A single-acting lift cylinder needs its pressure tube: bore 50, stroke 120, relief pressure 170 bar. Heights run from the tube's lower end, which is welded to a base whose spigot fills the bore up to 24. The piston is 40 high and rests on that spigot. At full stroke its top meets a screwed gland at 184, which has a plain 23 spigot, then 16 of M55 x 2 thread. Above the piston the room is dry and must breathe through an M5 filter at 200, on the rear side. The piston's soft seal is pushed in from the top, past that hole. Lifting ribs 68 apart slide down past the tube. One is needed for each truck, so 1,200 a year.

Height adds up from the stack: 24 + 120 + 40 + 23 + 16 = 223.

The ribs allow at most 68 outside, and 65 leaves 1.5 a side. That makes the wall 7.5. Pressure alone needs less: 17 MPa gives 66 MPa at the bore. But the M55 thread leaves only 5 of wall, and there the piston pushes on the gland with 33 kN, or 35 MPa.

From 190 up, the bore opens by a cone to 53. The seal therefore passes the breather's hole without touching its edge, and is squeezed in gently below it.

S355 tube welds well to the base. It is bored from both ends, threaded, tapped for the filter and honed for the seal. A 2 mm outer chamfer at the foot prepares the weld.

The part in build123d (millimetres):

```python
"""Cylinder barrel. Honed tube, threaded M55 x 2 for the gland; the room above the piston breathes through an M5 filter."""

from math import acos, sin, tan
from build123d import *

ADD, CUT = Mode.ADD, Mode.SUBTRACT
LIFT = 120
BORE = 50
BARREL_D = 65
PISTON_H = 40
GLAND_THREAD = 55
BASE_Z = 430
BASE_H = 30
BASE_SPIGOT = 24
GLAND_SPIGOT = 23
GLAND_GRIP = 16
PISTON_TOP = BASE_Z + BASE_H + BASE_SPIGOT + LIFT + PISTON_H
VENT_RISE = 16
RELIEF_D = 53
RELIEF_CONE = (6, 11)


def rounded(points, radii, closed):
    """Lines and arcs along the points, each corner rounded to its radius."""
    marks = []
    for k, (p, r) in enumerate(zip(points, radii)):
        if not r:
            marks.append([p])
            continue
        back, on = (points[k - 1] - p).normalized(), (points[(k + 1) % len(points)] - p).normalized()
        half = acos(back.dot(on)) / 2
        marks.append([p + back * (r / tan(half)), p + (back + on).normalized() * (r / sin(half) - r), p + on * (r / tan(half))])
    edges = []
    for mark, following in zip(marks, marks[1:] + [marks[0] if closed else None]):
        if len(mark) == 3:
            edges.append(Edge.make_three_point_arc(*mark))
        if following and (following[0] - mark[-1]).length > 1e-6:
            edges.append(Edge.make_line(mark[-1], following[0]))
    return Wire(edges)


def contour(corners, z=0):
    """A closed wire through corners (x, y) or (x, y, radius)."""
    return rounded([Vector(c[0], c[1], z) for c in corners], [c[2] if len(c) > 2 else 0 for c in corners], True)


def bosses(d, points, z0, z1, plane=Plane.XY, mode=ADD):
    with Locations(*(plane.location * Pos(p[0], p[1], (z0 + z1) / 2) for p in points)):
        Cylinder(d / 2, abs(z1 - z0), mode=mode)


def holes(d, points, z0, z1, plane=Plane.XY):
    bosses(d, points, z0, z1, plane, CUT)


def turned(profile, plane=Plane.XY, mode=ADD):
    """Revolves a profile of (radius, z) about the plane's normal."""
    revolve(plane * (Plane.XZ * Face(contour(profile))), Axis(plane.origin, plane.z_dir), mode=mode)


def across(x):
    """Seen from the front: x across, y up; thickness runs forward from x."""
    return Plane((x, 0, 0), (0, 1, 0), (1, 0, 0))


ACROSS = across(0)

piston = PISTON_TOP - BASE_Z - BASE_H
top = piston + GLAND_SPIGOT + GLAND_GRIP
with BuildPart() as part:
    turned([(BORE / 2, 0), (BARREL_D / 2 - 2, 0), (BARREL_D / 2, 2), (BARREL_D / 2, top), (GLAND_THREAD / 2, top), (GLAND_THREAD / 2, top - GLAND_GRIP - 1), (RELIEF_D / 2, top - GLAND_GRIP - 1),
            (RELIEF_D / 2, piston + RELIEF_CONE[1]), (BORE / 2, piston + RELIEF_CONE[0])])
    holes(5, [(0, piston + VENT_RISE)], -BARREL_D, 0, ACROSS)

result = part.part
```
